- Top half of a small folding drone's body. It covers the electronics and carries a 7 g sensor turret.
- Datum: centre line on the ground; x right, y aft, z up.
- Lower shell: rim at z 31.5, from y −68 to 54.5, half width 30.3 at the shoulders and 21 at the waist. Its 1.7 mm screws come from below at (±22.7, −48.5), (±18.5, −9) and (±18.4, 50.3), through a floor whose top is at z 28.5.
- Front arms swing out through both sides between y −38 and −7; their roots reach z 39.5.
- Light bar across the nose, up to z 37 in the middle and 38.9 at its ends.
- Turret foot: 22.3 x 16.7 mm, corners R5.5, centred at y −20.3, underside z 44; screws at x ±7.5, lead in the middle.
- Power button: 6 mm, at (0, 5.4).
- Rotor blades pass above z 45 over the shoulders.
- Dry use, handled daily; 50,000 a year.

The shell mostly encloses, so a thin ABS moulding is enough: 1.1 mm walls with 1° of draft, parted at the rim.

The arm slots and the light bar's window run out to that rim. The core can then fill them from below, without slides. The slots' sides lean 3° so that the steel shuts off cleanly, and their top at z 39.8 clears the arm roots by 0.3 mm.

Six 3.4 mm bosses reach down to the lower shell's floor at z 28.5, with 1.35 mm pilots 6 mm deep for the screws.

The turret's foot stands in a recess with 0.25 mm to spare all round at its floor. The two 1.7 mm screws have only 0.1 mm a side in their 1.9 mm holes, so they locate the foot as well as hold it down, and the recess merely surrounds it. A 9.2 x 4.8 mm hole passes the lead. The button gets a 6.4 mm hole.

The shoulders stay below z 44, more than 1 mm under the blades. Four slots at the tail vent the electronics.

The part in CadQuery (millimetres):

```python
"""Upper shell."""

import math
import cadquery as cq

WALL = 1.1
DRAFT = math.tan(math.radians(1))
SHUT_OFF = math.tan(math.radians(3))  # the edges of notches and windows, where the mould's halves shut on each other
PLAY = 0.1  # a side, in moulded fits
PILOT_D = 1.35
CLEAR_D = 1.9
BOSS_D = 3.4
SEAM_Z = 31.5  # upper shell on lower shell
TAIL_Y = 54.5
NOSE = [(0, -70.2), (8, -69.5), (14.2, -67.7), (19.5, -64.4), (25, -58.4), (30.2, -50)]
BROW = [4.6, 4.6, 4.4, 3.6, 2.2, 0.3]  # how far the nose leans back above the light bar
BROW_Z = (36.5, 45.5)
WAIST_X = 21
SHOULDER = [(30.3, -19.8), (27.8, -15.6), (WAIST_X, -7)]
HIP = [(WAIST_X, 27.5), (25.2, 32), (25.2, 42), (20.8, TAIL_Y)]
FORE_TOP = [(-73, 37.6, 38.4), (-68.5, 38.8, 39.5), (-62, 40.2, 41), (-55, 41.2, 42.1), (-46, 41.9, 42.8), (-32, 42.7, 43.5), (-19, 42.8, 44.1), (0, 42.8, 44.1)]
SPINE = [(-57, 16.2, 40.3, 0.1, 17.2, 39.6), (-46, 16.7, 43.1, 1.6, 19.6, 41.5), (-31, 16.9, 44.2, 1.3, 20.2, 42.3), (-14, 16.6, 44.7, 1.1, 19.9, 42.5),
         (4, 15.6, 44.9, 0.9, 18.4, 42.7), (24, 14.2, 44.2, 0.8, 16.3, 42.8), (40, 13, 43.2, 0.7, 14.6, 42.2), (56, 11.8, 41.9, 0.7, 13, 41.2)]
FLANK_Z = 36.5  # where the flank turns upright
BROW_BLEND, RIM_BLEND = 0.8, 0.35  # round the top of nose and shoulders; round the grille and the sunk deck
HIP_TOP = [(15.9, 24, 42.7), (13.1, 53.5, 41.2), (23, 31, 37.4)]  # three points of the facet
GRILLE = [(15.6, -55.6, 0.6), (13.2, -46.2, 1.8)]
GRILLE_FLOOR = (40, 41.5)  # front, back
LATTICE_PITCH, LATTICE_RIB, LATTICE_HIGH, LATTICE_ANGLE = 4, 0.9, 0.9, 42
NOSE_SEAM = [(16.6, -54.9), (31, -44.3)]
SCOOP = [(10.9, 12, 0.5), (9.4, 52.6, 1)]  # the sunk rear deck
SCOOP_FLOOR = (45.6, 40.2)
SCOOP_RIBS = [(-5.5, 30), (0, 20), (5.5, 30)]  # x, front end
ARM_SLOT = (-38.3, -6.7, 39.8)  # at its top: from y, to y, z
BAR_TOP = (37, 38.9)  # light bar: height in the middle, at the ends
BAR_END = [(34.6, -63), (21.6, -54.2)]  # the ends stand upright below their points
BAR_CREST_Z = 33.6
SHELF_Z = 27.4
NOSE_SCREW = (22.7, -48.5)
SHELL_SCREWS = [NOSE_SCREW, (18.5, -9), (18.4, 50.3)]
BUTTON_Y = 5.4
BUTTON_D = 6
TURRET_Y = -20.3
NECK = (11.2, 8.4, 5.5)
NECK_Z = 44
NECK_SCREW_X = 7.5


def both(half):
    """A right half and its mirror image, anticlockwise."""
    return [*half, *[(-p[0], *p[1:]) for p in reversed(half) if p[0]]]


def pairs(*points):
    return [(side * x, y) for x, y in points for side in (1, -1)]


def oblong(x, y, r=0, at=(0, 0)):
    return [(at[0] + i * x, at[1] + j * y, r) for i, j in ((1, -1), (1, 1), (-1, 1), (-1, -1))]


def span(x0, x1, y0, y1, r=0):
    return oblong((x1 - x0) / 2, (y1 - y0) / 2, r, ((x0 + x1) / 2, (y0 + y1) / 2))


def corners(points):
    for k, p in enumerate(points):
        a, c, b = (cq.Vector(*q[:2]) for q in (points[k - 1], p, points[(k + 1) % len(points)]))
        yield c, (c - a).normalized(), (b - c).normalized(), p[2] if len(p) > 2 else 0


def inset(points, by):
    """An anticlockwise outline moved inward, by one amount or by one for each corner."""
    moved = []
    for k, (c, u, v, r) in enumerate(corners(points)):
        d = by[k] if isinstance(by, list) else by
        p = c + cq.Vector(-u.y - v.y, u.x + v.x) * (d / (1 + u.dot(v)))
        moved.append((p.x, p.y, r and max(r - math.copysign(1, u.cross(v).z) * d, 0.25)))
    return moved


def outline(points, z=0, curved=0):
    """A closed wire at height z. The first `curved` points lie on one smooth curve."""
    runs = []
    for c, u, v, r in corners(points):
        c, turn = c + cq.Vector(0, 0, z), u.getAngle(v)
        cut = r * math.tan(turn / 2)
        runs.append([c - u * cut, c + (v - u).normalized() * (r * (1 / math.cos(turn / 2) - 1)), c + v * cut] if r else [c])
    if curved:
        runs[:curved] = [[run[0] for run in runs[:curved]]]
    edges = []
    for k, run in enumerate(runs):
        if len(run) > 1:
            edges.append(cq.Edge.makeSpline(run, parameters=list(range(curved))) if curved and not k else cq.Edge.makeThreePointArc(*run))
        edges.append(cq.Edge.makeLine(run[-1], runs[(k + 1) % len(runs)][0]))
    return cq.Wire.assembleEdges(edges)


def tiers(points, *levels, curved=0):
    """A solid through one outline at several levels (z, inset)."""
    return cq.Solid.makeLoft([outline(inset(points, by), z, curved) for z, by in levels], True)


def prism(points, z0, z1, slope=0):
    """An outline drawn from z0 to z1, narrowing by slope on the way."""
    if slope:
        return tiers(points, (z0, 0), (z1, slope * abs(z1 - z0)))
    return cq.Solid.extrudeLinear(outline(points, z0), [], cq.Vector(0, 0, z1 - z0))


def post(at, d, z0, z1, slope=0):
    """A round post or hole of diameter d at z0, narrowing by slope toward z1."""
    base, high = cq.Vector(*at, z0), z1 - z0
    return cq.Solid.makeCone(d / 2, d / 2 - slope * high, high, base) if slope else cq.Solid.makeCylinder(d / 2, high, base)


def boss(at, face, root, d=BOSS_D):
    return post(at, d, face, root, -DRAFT)


def across(profile, x0, x1):
    """A profile of (y, z) drawn along x."""
    return cq.Workplane("YZ", origin=(x0, 0, 0)).polyline(profile).close().extrude(x1 - x0).val()


def one(shape):
    """The single solid of a boolean's result."""
    (solid,) = shape.Solids()
    return solid


def two(shape):
    return [shape, shape.mirror("YZ")]


NOSE_POINTS = 2 * len(NOSE) - 1


def nose_plan(*flank):
    """The nose curve, then the right flank, the tail and the left flank."""
    return [*[(-x, y) for x, y in NOSE[:0:-1]], *NOSE, *both(flank)]


def nose_inset(plan, amounts, t):
    return [t + d for d in [*amounts[:0:-1], *amounts, *[amounts[-1]] * (len(plan) - NOSE_POINTS)]]


FORE_PLAN = nose_plan(*SHOULDER, (WAIST_X - 4, SHOULDER[-1][1] + 5))


def under_fore_top(t):
    """All that lies below the top of nose and shoulders."""
    sections = []
    for x, outer in ((-33, 1), (-20, 0.15), (0, 0), (20, 0.15), (33, 1)):
        top = [cq.Vector(x, y, middle + outer * (edge - middle) - t) for y, middle, edge in FORE_TOP]
        feet = [cq.Vector(x, p.y, SHELF_Z - 5) for p in (top[-1], top[0])]
        curve = cq.Edge.makeSpline(top, parameters=[p.y for p in top])
        sections.append(cq.Wire.assembleEdges([curve, *cq.Wire.makePolygon([top[-1], *feet, top[0]]).Edges()]))
    return cq.Solid.makeLoft(sections)


def spine(t, foot):
    sections = []
    for y, half, z, crown, bevel_x, bevel_z in SPINE:
        side = inset([(WAIST_X + (SEAM_Z - foot) * DRAFT, foot), (WAIST_X - (FLANK_Z - SEAM_Z) * DRAFT, FLANK_Z), (bevel_x, bevel_z), (half, z), (0, z + 2 * crown), (0, foot)], t)
        right = [cq.Vector(side[0][0], y, foot), *[cq.Vector(x, y, h) for x, h, _ in side[1:4]]]
        left = [cq.Vector(-p.x, y, p.z) for p in right]
        arch = cq.Edge.makeSpline([right[-1], cq.Vector(0, y, z + crown - t), left[-1]], parameters=[0, 1, 2])
        sections.append(cq.Wire.assembleEdges([arch, *cq.Wire.makePolygon([*left[::-1], *right]).Edges()]))
    return cq.Solid.makeLoft(sections)


def hip(t, foot):
    plan = [(WAIST_X - 8.4, HIP[0][1] - 9), *HIP[1:-1], (HIP[-1][0] - 0.88, TAIL_Y + 2.5)]
    block = tiers(both(plan), (foot, t - (SEAM_Z - foot) * DRAFT), (45, t + (45 - SEAM_Z) * DRAFT))
    a, b, c = (cq.Vector(*p) for p in HIP_TOP)
    up = (c - a).cross(b - a).normalized()
    facet = cq.Workplane(cq.Plane(origin=a - up * t, normal=up)).rect(120, 120).extrude(30).val()
    middle = cq.Workplane().box(24 + t / 2, 70, 20).translate((0, 35, 50)).val()
    return one(block.cut(*two(facet), prism(oblong(60, 90), 41.6 - t + 1.4, 60), middle))


def hollow(plan, floor, t):
    """A recess in the top, with a floor that slopes from the front to the back of its outline."""
    (y0, y1), (z0, z1) = (p[1] for p in plan), floor
    at = lambda y: z0 + (z1 - z0) * (y - y0) / (y1 - y0) - t
    above = across([(y0 - 3, at(y0 - 3)), (y1 + 3, at(y1 + 3)), (y1 + 3, 50), (y0 - 3, 50)], -30, 30)
    return one(tiers(both(plan), (37, 0.4 - t), (48, -0.3 - t)).intersect(above))


def upper_form(t):
    foot = SEAM_Z - (t > 0)
    lean = lambda z: t + (z - SEAM_Z) * DRAFT
    fore = tiers(FORE_PLAN, (foot, lean(foot)), (BROW_Z[0], lean(BROW_Z[0])), (BROW_Z[1], nose_inset(FORE_PLAN, BROW, t * 1.1)), curved=NOSE_POINTS)
    behind = across([(TAIL_Y - lean(25), 25), (70, 25), (70, 50), (TAIL_Y - lean(50), 50)], -40, 40)
    socket = tiers(oblong(*NECK, (0, TURRET_Y)), (NECK_Z - t, -0.2 - t), (48, -0.4 - t))
    fore = one(fore.intersect(under_fore_top(t)).clean())
    if not t:
        top = max(fore.Faces(), key=lambda f: f.Center().z)
        fore = fore.fillet(BROW_BLEND, top.Edges())
    form = fore.fuse(spine(t, foot), hip(t, foot))
    return one(form.cut(behind, socket, hollow(GRILLE, GRILLE_FLOOR, t), hollow(SCOOP, SCOOP_FLOOR, t)).clean())


def bar_window(play):
    """The light bar's room in the nose: it rises toward its ends, which point aft."""
    (middle, ends), x = BAR_TOP, 25
    r = (x ** 2 + (ends - middle) ** 2) / (2 * (ends - middle))
    above = cq.Workplane("XZ", origin=(0, -45, middle + r + play)).circle(r).extrude(35).val()
    plan = both([(BAR_END[0][0], -78), *BAR_END])
    return one(tiers(plan, (SEAM_Z - 1, -play), (BAR_CREST_Z, -play), (41, 2.6 - play)).cut(above))


SHELF_TOP = SHELF_Z + WALL


def arm_slots():
    return two(prism(span(WAIST_X - 1.35, 40, *ARM_SLOT[:2]), ARM_SLOT[2], SEAM_Z - 1, -SHUT_OFF))


def lattice():
    (_, y0, _), (_, y1, _) = GRILLE
    rise = (GRILLE_FLOOR[1] - GRILLE_FLOOR[0]) / (y1 - y0)
    bars = (
        cq.Sketch()
        .push([(k * LATTICE_PITCH, y0) for k in range(-6, 7)])
        .rect(LATTICE_RIB, 30, LATTICE_ANGLE)
        .rect(LATTICE_RIB, 30, -LATTICE_ANGLE)
        .reset()
        .clean()
    )
    layer = across([(y0 + dy, GRILLE_FLOOR[0] + dy * rise + dz) for dy, dz in ((-2, -0.3), (12, -0.3), (12, LATTICE_HIGH), (-2, LATTICE_HIGH))], -20, 20)
    room = one(layer.intersect(prism(inset(both(GRILLE), -0.3), 38, 45)))
    return cq.Workplane(origin=(0, 0, 38)).placeSketch(bars).extrude(7).intersect(room).solids().vals()


def on_rim(edge):
    """Whether an edge of the deck borders the grille or the sunk rear deck."""
    middle = edge.positionAt(0.5)
    at_grille = GRILLE[0][1] <= middle.y <= GRILLE[1][1] + 1 and abs(middle.x) <= GRILLE[0][0]
    at_scoop = SCOOP[0][1] + 8 <= middle.y <= SCOOP[1][1] + 1 and abs(middle.x) <= SCOOP[0][0]
    return at_grille or at_scoop


within = one(upper_form(WALL / 2).fuse(prism(oblong(40, 80), 25, SEAM_Z - 0.5)))
(x0, y0), (x1, y1) = NOSE_SEAM
groove = prism([(x0, y0 - 0.25), (x1, y1 - 0.25), (x1, y1 + 0.25), (x0, y0 + 0.25)], 39, 46).cut(under_fore_top(0.2))

shell = cq.Workplane(obj=upper_form(0))
deck = shell.faces().filter(lambda f: f.Center().z > FLANK_Z).sort(lambda f: f.Area())[-1]
shell = deck.edges().filter(on_rim).fillet(RIM_BLEND)
shell = shell.cut(upper_form(WALL))
shell = shell.cut(cq.Workplane().add([*arm_slots(), bar_window(PLAY), *two(groove)]))

ribs = cq.Compound.makeCompound([prism(span(x - 0.65, x + 0.65, y, SCOOP[1][1] + 0.6), SCOOP_FLOOR[1] - 0.4, 47) for x, y in SCOOP_RIBS])
ribs = ribs.intersect(hollow(SCOOP, SCOOP_FLOOR, 0.4)).intersect(spine(0.2, SEAM_Z))
vents = [span(a, b, SCOOP[1][1] - 1.9, SCOOP[1][1] - 0.6, 0.3) for a, b in ((1, 4.5), (6.5, 8.6))]
holes = [v for vent in vents for v in two(prism(vent, 37, 42))]

# screw bosses
bosses = cq.Compound.makeCompound([boss(at, SHELF_TOP, 46) for at in pairs(*SHELL_SCREWS)]).intersect(within)
holes += [post(at, PILOT_D, SHELF_TOP, SHELF_TOP + 6) for at in pairs(*SHELL_SCREWS)]

# button, turret screws and turret lead
holes += [
    post((0, BUTTON_Y), BUTTON_D + 0.4, 42, 48),
    *[post(at, CLEAR_D, 42, 45) for at in pairs((NECK_SCREW_X, TURRET_Y))],
    prism(oblong(4.6, 2.4, 1, (0, TURRET_Y)), 42, 45),
]

shell = shell.union(cq.Workplane().add([*lattice(), *ribs.Solids(), *bosses.Solids()]))
shell = shell.cut(cq.Workplane().add(holes))

result = shell
```
